Design the screw-side half of a small shaft coupling, 1,000 a year.

- Datum: outer end x = 0, on the shaft's axis; the motor is toward +x.
- Ball screw's end: 6.33 mm in diameter, x 1.8 to 10.
- Locknut barrel, 10.5 mm in diameter, ends at x = 2. This part must bear on it and keep it from turning back.
- Plastic disc, 17.4 mm across and 5.8 thick, from x = 10. It has a slot 2.97 wide and 2.8 deep across its face, with parallel flanks out to radius 7 and a flare beyond. It must slide 0.2 mm along the slot's direction and have no play across it.
- The other half begins at x = 13.3. The motor's 8 mm shaft may reach x = 11 and run 0.1 mm off axis.
- It goes in through a 23 mm opening, and is tightened from the side.
- 0.9 N m at a stall, 3,000 rpm.

The disc's slot asks for a tenon, and I sink it inside the hub so that a rim shields the greased joint. The hub is 20 mm in diameter and 12.7 mm long. An 18 mm hollow leaves a 1 mm rim and a tenon 3 mm wide and 2.7 mm high. The disc has 0.3 mm to slide each way. An 8.6 mm bore through the tenon clears the motor's shaft.

I turn it from 7075-T6, with bore, outside and the seat on the locknut in one chucking, then mill the tenon and cut the slit. An 11 mm recess, 2 mm deep, takes the locknut's barrel.

One M2.5 screw of class 12.9 closes a 0.6 mm slit on the shaft. It sits at x = 6, near the middle of the gripped length. I estimate 1.9 N m of grip at 1 N m of tightening, against the 0.9 N m stall; this is to be tested. The tenon stands at 45 degrees to the slit, which therefore does not cut it.

CAD program (build123d, mm):

```python
"""Coupling. The hub on the screw."""

from math import dist
from build123d import *

lead_in, edge_break = 0.5, 0.3
M2_5 = 2.5
M3 = 3
M4 = 4
metric = {M2_5: (0.45, 2.9), M3: (0.5, 3.4), M4: (0.7, 4.5)}
heads = {M2_5: (4.5, 2, 5), M3: (5.5, 2.5, 6), M4: (7, 3, 7.5)}
stub_d = 6.35  # seat of the coupling
coupling_d, coupling_len, cut_x, cut_w = 20, 25, 13, 0.6
hollow_d, tenon_w, tenon_h, tenon_r, tenon_angle = 18, 3, 2.7, 1.1, 45  # the tenon stands at 45 degrees to the clamping slit
disc_float = 0.3
barrel_room_d, barrel_room = 11, 2  # the locknut's barrel reaches into it
motor_shaft_d = 8
clamp_xs = (6, 20.5)
clamp_y = 6.6
clamp_seat = 2.5
screw_hub_face = cut_x - cut_w / 2
disc_bore = motor_shaft_d + 2 * disc_float


def rounded(corners):
    """A face through corners (u, v) or (u, v, radius)."""
    with BuildSketch(mode=Mode.PRIVATE) as face:
        Polygon(*[c[:2] for c in corners], align=None)
        for r in sorted({c[2] for c in corners if len(c) == 3}):
            spots = [c[:2] for c in corners if c[2:] == (r,)]
            fillet([v for v in face.vertices() if any(dist((v.X, v.Y), spot) < 1e-6 for spot in spots)], r)
    return face.sketch


def across(x):
    """The plane across the shaft's axis at x; its axes are y and z."""
    return Plane.YZ.offset(x)


def turned(profile):
    """A solid of revolution about x, through corners (x, diameter) or (x, diameter, radius)."""
    with BuildPart(mode=Mode.PRIVATE) as part:
        with BuildSketch():
            add(rounded([(x, d / 2, *r) for x, d, *r in profile]))
        revolve(axis=Axis.X)
    return part.part


def hub_hollows():
    """Two hollows in a hub's face leave its rim and the tenon between them."""
    with BuildSketch(mode=Mode.PRIVATE) as hollows:
        Circle(hollow_d / 2)
        Rectangle(coupling_d, tenon_w, mode=Mode.SUBTRACT)
        fillet(hollows.vertices(), tenon_r)
    return hollows.sketch


def tenon_plane(x, way):
    """The plane across the coupling at x, with its first axis along the tenon of the hub that faces this way."""
    return across(x).rotated((way * tenon_angle, 0, 0))


def hub(end, face, bore, clamp_x):
    """A hub of the coupling, from its outer end to the face with the tenon; bore is its corners (x, diameter). One screw closes its slit."""
    way, r = 1 if face > end else -1, coupling_d / 2
    with BuildPart(mode=Mode.PRIVATE) as part:
        add(turned([(end, 0), (end, coupling_d - 2 * lead_in), (end + way * lead_in, coupling_d), (face, coupling_d), (face, 0)]))
        with BuildSketch(tenon_plane(face, way)):
            add(hub_hollows())
        extrude(amount=-way * tenon_h, mode=Mode.SUBTRACT)
        mouth = part.faces().sort_by(Axis.X)[-1 if way > 0 else 0]
        chamfer([edge for wire in mouth.inner_wires() for edge in wire.edges()], edge_break)
        floor = face - way * tenon_h
        add(turned([(end, 0), *bore, (floor, bore[-1][1]), (floor, disc_bore), (face, disc_bore), (face, 0)]), mode=Mode.SUBTRACT)
        with Locations(((end + face) / 2, r / 2, 0)):
            Box(coupling_len, r, cut_w, mode=Mode.SUBTRACT)
        with Locations((clamp_x, clamp_y, r)):
            CounterBoreHole(metric[M2_5][1] / 2, heads[M2_5][2] / 2, r - clamp_seat, r)
            Hole(M2_5 / 2, coupling_d)
            Box(heads[M2_5][2], r, r - clamp_seat, align=(Align.CENTER, Align.MIN, Align.MAX), mode=Mode.SUBTRACT)
    return part.part


bore = [(0, barrel_room_d), (barrel_room, barrel_room_d), (barrel_room, stub_d + 2 * edge_break), (barrel_room + edge_break, stub_d)]
with BuildPart() as coupling:
    add(hub(0, screw_hub_face, bore, clamp_xs[0]))

result = coupling.part
```
